Whoever replaces a worn air cylinder has to read its part number and pressure rating off the old one, often years later.
- Surface: round stainless tube, 39.6 mm outside, smooth and straight for 56 mm of its length
- Space: 50 mm along the tube and 28 mm round it; another label takes the area beside it
- All the text must be readable from one side, without turning the cylinder
- The cylinder slides into a 45 mm round pocket, so the label must not catch or add much thickness
- Oily hands, damp air and wiping, 0 to 60 °C
- 3,000 a year

Oil and wiping would soon spoil paper, so this is white polyester film with an adhesive back, die cut to shape. Film alone doesn't keep the text readable: ordinary ink can wipe off with the oil. So the text is printed by thermal transfer, with a resin ribbon made for polyester, while the labels are still flat on their roll. The program draws only the label's shape, without the text.

It measures 34 mm along the tube and 21.5 mm round it. On this diameter 21.5 mm covers about 62° of the circumference, so both edges of the text stay in view from one side. The length leaves 8 mm spare at each end of the space for hand placing.

The corners are rounded to 2.5 mm, because a square corner is the first to lift when the cylinder is pushed into its pocket. The film is 0.1 mm thick on 0.03 mm of adhesive. It stands 0.13 mm off the tube, which hardly matters in a 45 mm pocket.

CAD program (build123d, mm):

```python
"""Product label."""

import math
from build123d import *

BODY_D = 39.6
LABEL_T, LABEL_R = 0.1, 2.5
ADHESIVE = 0.03
PRODUCT_LABEL = (34, 21.5)
LABEL_SEAT_R = BODY_D / 2 + ADHESIVE


def section(corners):
    """Half section of a round piece."""
    with BuildSketch() as sketch:
        Polygon(*[corner[:2] for corner in corners], align=None)
        for x, r, radius in (corner for corner in corners if len(corner) == 3):
            fillet(sketch.vertices().sort_by_distance((x, r, 0))[0], radius)
    return sketch.sketch


def band(x0, x1, d0, d1):
    """Half section of a groove, bore or step, from x0 to x1 and between two diameters."""
    return section([(x0, d0 / 2), (x1, d0 / 2), (x1, d1 / 2), (x0, d1 / 2)])


def label(length, width):
    """A blank label as it lies on top of the tube. Origin: on the tube's axis, under its middle."""
    radius = LABEL_SEAT_R + LABEL_T / 2
    chord, corners_apart = (2 * radius * math.sin(arc / radius / 2) for arc in (width, width - 2 * LABEL_R))
    with BuildPart() as sticker:
        revolve(band(-length / 2, length / 2, 2 * LABEL_SEAT_R, 2 * (LABEL_SEAT_R + LABEL_T)), Axis.X)
        with BuildSketch():
            Rectangle(length, corners_apart)
            Rectangle(length - 2 * LABEL_R, chord)
            with GridLocations(length - 2 * LABEL_R, corners_apart, 2, 2):
                Ellipse(LABEL_R, (chord - corners_apart) / 2)
        extrude(amount=BODY_D, mode=Mode.INTERSECT)
    return sticker.part


# The text isn't modelled: it is printed by thermal transfer, with a resin ribbon that withstands oil
result = label(*PRODUCT_LABEL)
```
